On the nose of a small display quadcopter sits a red dummy camera. This piece is its eye, and must read as dark glass from arm's length.

- Seat: a round, flat-bottomed recess in the camera's face, 4.3 mm across and 1.2 mm deep. The face is the datum.
- The face leaves only 0.7 mm beside the seat at its narrowest.
- It must show from the side as well as from the front.
- No optical function and no load beyond a fingertip.
- Paint is ruled out.
- 50 a year, made in a workshop with one 3D printer.

A separate black disc gives a clean edge against the red, with no change of filament in mid-print. It is PLA, printed face up.

The disc is 4.0 mm across, which leaves 0.3 mm for glue and for the printer's error. It is 1.6 mm thick: 1.2 mm fills the seat and 0.4 mm stands proud, so that it shows in profile. The front rim is rounded at 0.3 mm, like the edge of a glass. The back has a 0.3 mm chamfer, so that a spread first layer does not keep it from seating.

The part in build123d (millimetres):

```python
"""Lens, face up. z = 0 is its back, on the seat's floor; the camera's face is at z = 1.2."""

from build123d import *

LEAD_IN = 0.3  # radius of the front rim and chamfer of the back
SOCKET_DEPTH = 1.2
LENS_D, LENS_PROUD = 4, 0.4
ON_BASE = (Align.CENTER, Align.CENTER, Align.MIN)

with BuildPart() as lens:
    Cylinder(LENS_D / 2, SOCKET_DEPTH + LENS_PROUD, align=ON_BASE)
    fillet(lens.edges().sort_by(Axis.Z)[-1], LEAD_IN)
    chamfer(lens.edges().sort_by(Axis.Z)[0], LEAD_IN)

result = lens.part
```
